Two of these make the arm of a floor lamp, so 40,000 are needed a year. Each joins two upright axes 158 mm apart, first the elbow's and then that of the pole swivel or of the lamp's head, and sits rigidly in a 10.1 mm side hole at either end; measured from the first axis, it starts at 6.5 mm and must end 5.5 mm short of the second. The worse loaded one carries 10.5 Nm of bending at its inner end, when someone presses on the lamp's head. A flat mains cord, 5.6 x 2.8 mm, is threaded through and twists by up to 165 degrees each way as the arm folds. It is in full view in a living room, and any sag here shows at the lamp's head.

A straight hollow bar with a cord inside is stock tube. I take 10 x 1 mm: it fills the 10.1 mm holes with 0.05 mm a side, right for silver brazing, and its 8 mm bore lets the 5.6 mm wide cord turn freely.

Bending gives 10.5 Nm / 58 mm³ = 181 MPa. Mild steel would bear that with little to spare, so I ask for tube of S355 strength, about twice what is needed.

The length follows from the axes: 158 - 6.5 - 5.5 = 146 mm. Both ends are sawn and faced square, and the bore's mouths are countersunk by 0.4 mm, because the cord is pulled past them. There are no other features, so one piece serves both places in the arm. It is brushed and nickel plated after brazing.

The part in OpenSCAD (millimetres):

```openscad
// Link, drawn upright; z = 0 is its end near the first axis, 6.5 mm from that axis.

$fn = 96;

LINK_SPAN = 158;
LINK_D = 10;
LINK_WALL = 1;
LINK_SINK = 0.4;
WELL_D = 11;
ELBOW_BORE = 13;
LINK_L = LINK_SPAN - (ELBOW_BORE + WELL_D) / 2;

bore = LINK_D - 2 * LINK_WALL;

module link() {
    rotate_extrude()
        polygon([
            [bore / 2 + LINK_SINK, 0],
            [LINK_D / 2, 0],
            [LINK_D / 2, LINK_L],
            [bore / 2 + LINK_SINK, LINK_L],
            [bore / 2, LINK_L - LINK_SINK],
            [bore / 2, LINK_SINK]
        ]);
}

link();
```
